- Carries a 100 mm three-jaw chuck on the spindle of a router's rotary axis, up to 60 rpm.
- Datum: the front bearing's inner ring, 38 mm across; "ahead" is toward the chuck.
- Spindle nose: 22.01 mm, ending 15 mm ahead, with a 6 x 6 x 14 mm key that stands 2.5 mm out. An M8 screw and a 28 mm washer on its end draw the flange on; they must clamp the flange, not the nose.
- Fixed housing: its boss, 80 mm across, ends 5 mm ahead. In it a lip seal for a 45 mm shaft lies 1 to 5 mm ahead.
- Chucks: recess 72 x 3.5 mm, three M8 on an 84 mm circle. Some are bolted from the front, some from behind with low heads 5 mm high.
- Loads: 25 Nm; 200 N across at the jaws' tips, 90 mm ahead.
- Chuck and tailstock axes agree within 0.05 mm. Dust and chips.
- 500 a year.

Everything the chuck does passes through this flange, so its bore, spigot and seal track must run true to each other. The disc stands between spigot and track, so I grind the bore first, then both of them in one set-up on a mandrel in that bore. I turn it from C45. The seal rubs at only π x 0.045 x 1 = 0.14 m/s, so I leave the track unhardened; its wear in stone dust is to be tested.

The disc is 100 mm across and 10 mm thick, and runs 0.5 mm clear of the boss. Its spigot, 71.98 x 3 mm, is shallower than the chuck's recess, so the chuck seats on the flat face.

Three tapped M8 holes serve front bolts. Between them, three holes sunk 5.5 mm serve chucks bolted from behind; taller heads would hit the boss.

The hub is 45 mm under the seal and 37 mm for its last 0.5 mm, so it touches only the bearing's inner ring. A 29 mm recess takes the washer. Its floor is 15.5 mm ahead, 0.5 mm beyond the nose, so the screw clamps the flange.

At 25 Nm the key bears 25 / 0.011 = 2.3 kN, over 2.5 x 8 mm about 114 MPa.

CAD program (build123d, mm):

```python
"""Chuck flange. z runs along the axis, away from the chuck: "ahead" is toward -z, and the front bearing's inner ring begins at z = -7.5."""

from math import cos, radians, sin
from build123d import *

CLEAR = {3: 3.4, 4: 4.5, 5: 5.5, 6: 6.6, 8: 9}
COUNTERBORE = {3: 6, 4: 8, 5: 10, 6: 11, 8: 14}
SNUG = 0.02
BOSS_Z = -12.5
SEAL = (45, 55, 4)  # two lips
FRONT_Z = -7.5
NOSE_D, NOSE_KEY = 22, (6, 6, 14, 3.5, 2.8)  # DIN 6885 on 22
CHUCK_D = 100
RECESS_D = 72
BOLT_CIRCLE = 84
FLANGE_T, FLANGE_SPIGOT, FLANGE_HUB_D, FLANGE_SINK = 10, 3, 37, 5.5  # spigot, hub, and three sunk holes for a chuck that is bolted from behind
BOLT_ANGLE = 30
END_WASHER_D = 28
FLANGE_Z = BOSS_Z - 0.5 - FLANGE_T


def polar(r, angle):
    return r * cos(radians(angle)), r * sin(radians(angle))


def circle_of(d, n, start=0):
    return [polar(d / 2, start + k * 360 / n) for k in range(n)]


def steps(z, *rows, bore=False, c=0.5, sharp=None):
    """Half outline (r, z) of a stepped shaft or bore from z on; rows are (diameter, end). Outer corners are chamfered by c, but for one diameter."""
    way, points = (-1 if bore else 1), []
    for k, (d, end) in enumerate(rows):
        before, after = (rows[j][0] if 0 <= j < len(rows) else d - 9 * way for j in (k - 1, k + 1))
        points += [(d / 2 - way * c, z), (d / 2, z + c)] if way * (d - before) > 2 * c and d != sharp else [(d / 2, z)]
        points += [(d / 2, end - c), (d / 2 - way * c, end)] if way * (d - after) > 2 * c and d != sharp else [(d / 2, end)]
        z = end
    return points


def section(outside, inside=None):
    """The face to revolve about z, between an outside and a bore."""
    inside = inside or [(0, z) for r, z in (outside[0], outside[-1]) if r]
    with BuildSketch(Plane.XZ) as half:
        Polygon(*outside, *inside[::-1], align=None)
    return half.sketch


def face_at(z):
    return Plane.XY.offset(z)


def sunk(d, sink):
    CounterBoreHole(CLEAR[d] / 2, COUNTERBORE[d] / 2, sink)


FLANGE_OUTSIDE = steps(FLANGE_Z - FLANGE_SPIGOT, (RECESS_D - SNUG, FLANGE_Z), (CHUCK_D, FLANGE_Z + FLANGE_T), (SEAL[0], FRONT_Z - 0.5), (FLANGE_HUB_D, FRONT_Z), c=0.7, sharp=FLANGE_HUB_D)
FLANGE_INSIDE = steps(FLANGE_Z - FLANGE_SPIGOT, (END_WASHER_D + 1, FLANGE_Z), (NOSE_D, FRONT_Z), bore=True)
CHUCK_BOLTS, FLANGE_BOLTS, REAR_BOLTS = (circle_of(BOLT_CIRCLE, 3, angle) for angle in (BOLT_ANGLE, -BOLT_ANGLE, 60 - BOLT_ANGLE))

with BuildPart() as flange:
    revolve(section(FLANGE_OUTSIDE, FLANGE_INSIDE), Axis.Z)
    Box(NOSE_D / 2 + NOSE_KEY[4], NOSE_KEY[0], CHUCK_D, align=(Align.MIN, Align.CENTER, Align.CENTER), mode=Mode.SUBTRACT)
    with Locations(FLANGE_BOLTS):
        Hole(8 / 2)
    with Locations(face_at(FLANGE_Z + FLANGE_T)), Locations(REAR_BOLTS):
        sunk(8, FLANGE_SINK)

result = flange.part
```
